A 68 g toy quadcopter lands on four feet, one under each motor cup. They should grip a smooth floor, leave no scratches and soften small knocks. We need 400,000 a year.

Measure from the flat underside of the cup, which is 6.6 mm across. In its centre is a 3.0 mm hole through a floor 1.0 mm thick. Above that floor the cup opens to at least 5.2 mm, and the motor's terminals hang down to 2.5 mm above the datum. They must not be touched. The motor runs hot above.

At rest each foot carries about 0.17 N. Landings are harder and often sideways. The feet go in from below, by hand, before the motors. The benches have no glue, and a foot must not drop out in flight.

Grip without scratching calls for something soft, and a soft part can also hold itself in the hole. I mould the foot in TPE as one turned shape.

The pad is 5.8 mm across, inside the 6.6 mm face of the cup, and 1.6 mm thick, with its lower edge rounded to 0.8 mm. A 3.0 mm stem fills the hole through the 1.0 mm floor. Above it a 3.7 mm bead overlaps the hole's edge by 0.35 mm all round and keeps the foot in.

The bead tapers to 2.4 mm at its top, so it finds the hole and squeezes through under a thumb. The top ends 2.0 mm above the cup's underside, 0.5 mm short of the terminals. The mould parts at the pad's shoulder, and the soft bead strips out of the steel without a slide.

The part in OpenSCAD (millimetres):

```openscad
// Foot. It stands on the floor at z = 0; the cup's underside, the brief's datum, is at z = 1.6.

$fn = 96;

CUP_BOTTOM = 1.6;
CUP_FLOOR = 2.6;
FOOT_D = 5.8;
FOOT_STEM_D = 3;
FOOT_BEAD_D = 3.7;
FOOT_TOP = 3.6;
FOOT_ROUND = 0.8;
BEAD_H = 0.3;

// Points of an arc about c, from angle a0 to a1.
function arc(c, r, a0, a1, n = 24) =
    [for (i = [0:n]) let (a = a0 + (a1 - a0) * i / n) c + r * [cos(a), sin(a)]];

module foot() {
    rotate_extrude()
        polygon(concat(
            [[0, 0]],
            arc([FOOT_D / 2 - FOOT_ROUND, FOOT_ROUND], FOOT_ROUND, -90, 0),
            [
                [FOOT_D / 2, CUP_BOTTOM],
                [FOOT_STEM_D / 2, CUP_BOTTOM],
                [FOOT_STEM_D / 2, CUP_FLOOR],
                [FOOT_BEAD_D / 2, CUP_FLOOR],
                [FOOT_BEAD_D / 2, CUP_FLOOR + BEAD_H],
                [FOOT_STEM_D / 2 - 0.3, FOOT_TOP],
                [0, FOOT_TOP]
            ]
        ));
}

foot();
```
